We need the link between a frameless motor's magnet ring and its shaft, 4 a year. It runs in oil at up to 600 rpm and passes 14 N m, 32 at peak.

Datum is the face of the M16 nut that clamps the hub from the front; distances run aft. The magnet ring has a 98 bore, is 44 long and must lie from 10 to 54. It is slid on from the front and glued. A spacer of 26 outside diameter, which backs against the thrust bearings, takes the clamping force at 57.

The shaft is 20 with a 6 × 6 key, 32 long with round ends, centred at 30 and standing 2.5 proud. The stator's bore is 116, so stay inside that. Oil must be able to pass from one side of the rotor to the other.

Peak torque puts 32 / 0.010 = 3.2 kN on the key. Over 26 mm of straight flank and 2.5 mm of height that is 49 MPa, which 6061-T6 bears. A turned hub with a broached keyway is enough.

The bore is 20.02 and the length 57, so that nut and spacer clamp the hub end to end. A boss of 36 forms the first 10 mm.

The seat for the magnet ring is 97.95 across, leaving 0.05 for glue. A flange of 104, 3 mm thick, stops the ring at 54. The glue sees 32 / 0.049 = 650 N over 13 500 mm², about 0.05 MPa.

Six 20 mm holes on a 66 circle run through. They let the oil pass and take out 0.24 kg, while 6 mm of rim stay under the ring.

The model, in build123d:

```python
"""Rotor hub. z runs aft; the nut's face, from which the brief measures, lies at z = 238."""

import math
from collections import namedtuple
from build123d import *

DOWN = (0, 0, -1)
SHAFT_D = 20
STACK = 40
STACK_AT = 250
ROTOR_BORE = 98
Arc = namedtuple("Arc", "d z radius")  # in a turned outline: an arc to this point
Turned = namedtuple("Turned", "outline grooves threads", defaults=((), ()))  # outline: (diameter, z, chamfer) round the half section; grooves: (z, width, diameter)
Bore = namedtuple("Bore", "at along d depth tap tap_depth countersink ream", defaults=(0, 0, 0, 0))


def polar(radius, angle):
    return radius * math.cos(math.radians(angle)), radius * math.sin(math.radians(angle))


def ring_of(count, pcd, first=0):
    return [polar(pcd / 2, first + 360 * k / count) for k in range(count)]


def corners(outline):
    """A turned outline as (radius, z, arc radius), with its chamfers cut."""
    out = []
    for k, point in enumerate(outline):
        here = Vector(point[0] / 2, point[1])
        if isinstance(point, Arc) or len(point) == 2:
            out.append((here.X, here.Y, getattr(point, "radius", 0)))
            continue
        for other in (outline[k - 1], outline[(k + 1) % len(outline)]):
            cut = here + (Vector(other[0] / 2, other[1]) - here).normalized() * point[2]
            out.append((cut.X, cut.Y, 0))
    return out


def half_section(turned):
    points = corners(turned.outline)
    widest = max(p[0] for p in points)
    with BuildSketch(Plane.XZ) as section:
        with BuildLine():
            for a, b in zip(points, points[1:] + points[:1]):
                RadiusArc(a[:2], b[:2], -b[2]) if b[2] else Line(a[:2], b[:2])
        make_face()
        for z, width, d in turned.grooves:
            with Locations((d / 2, z)):
                Rectangle(widest, width, align=Align.MIN, mode=Mode.SUBTRACT)
    return section.sketch


def drilled(bores):
    """The room that each drill, reamer, tap and countersink leaves."""
    rooms = []
    for bore in bores:
        mouth, full = (bore.tap or bore.ream or bore.d) / 2, bore.depth - 0.3 * bore.d
        side = [(mouth, -1)]
        if bore.countersink:
            side = [(bore.countersink / 2 + 2, -2), (mouth, bore.countersink / 2 - mouth)]
        if bore.tap:
            side += [(mouth, bore.tap_depth), (bore.d / 2, bore.tap_depth)]
        side += [(side[-1][0], full), (0, bore.depth), (0, side[0][1])]
        face = Face(Wire.make_polygon([(r, 0, z) for r, z in side]))
        rooms.append(Plane(bore.at, z_dir=bore.along).location * Solid.revolve(face, 360, Axis.Z))
    return rooms


ROTOR_HUB_AT = 238
ROTOR_HUB_END = 295
KEY_W = 6
ROTOR_HUB = Turned([(SHAFT_D + 0.02, ROTOR_HUB_AT, 0.5), (36, ROTOR_HUB_AT, 0.5), (36, STACK_AT - 2), (ROTOR_BORE - 0.05, STACK_AT - 2, 1), (ROTOR_BORE - 0.05, STACK_AT + STACK + 2), (ROTOR_BORE + 6, STACK_AT + STACK + 2),
                    (ROTOR_BORE + 6, ROTOR_HUB_END, 0.5), (SHAFT_D + 0.02, ROTOR_HUB_END, 0.5)])
ROTOR_HUB_BORES = [Bore((x, y, ROTOR_HUB_END), DOWN, 20, ROTOR_HUB_END - STACK_AT + 10) for x, y in ring_of(6, 66, 30)]
KEYWAY_TO = SHAFT_D / 2 + 2.8  # key 6 x 6 to DIN 6885

with BuildPart() as hub:
    revolve(half_section(ROTOR_HUB), Axis.Z)
    Box(KEYWAY_TO, KEY_W, 2 * ROTOR_HUB_END + 2, align=(Align.MIN, Align.CENTER, Align.CENTER), mode=Mode.SUBTRACT)
    add(drilled(ROTOR_HUB_BORES), mode=Mode.SUBTRACT)

result = hub.part
```
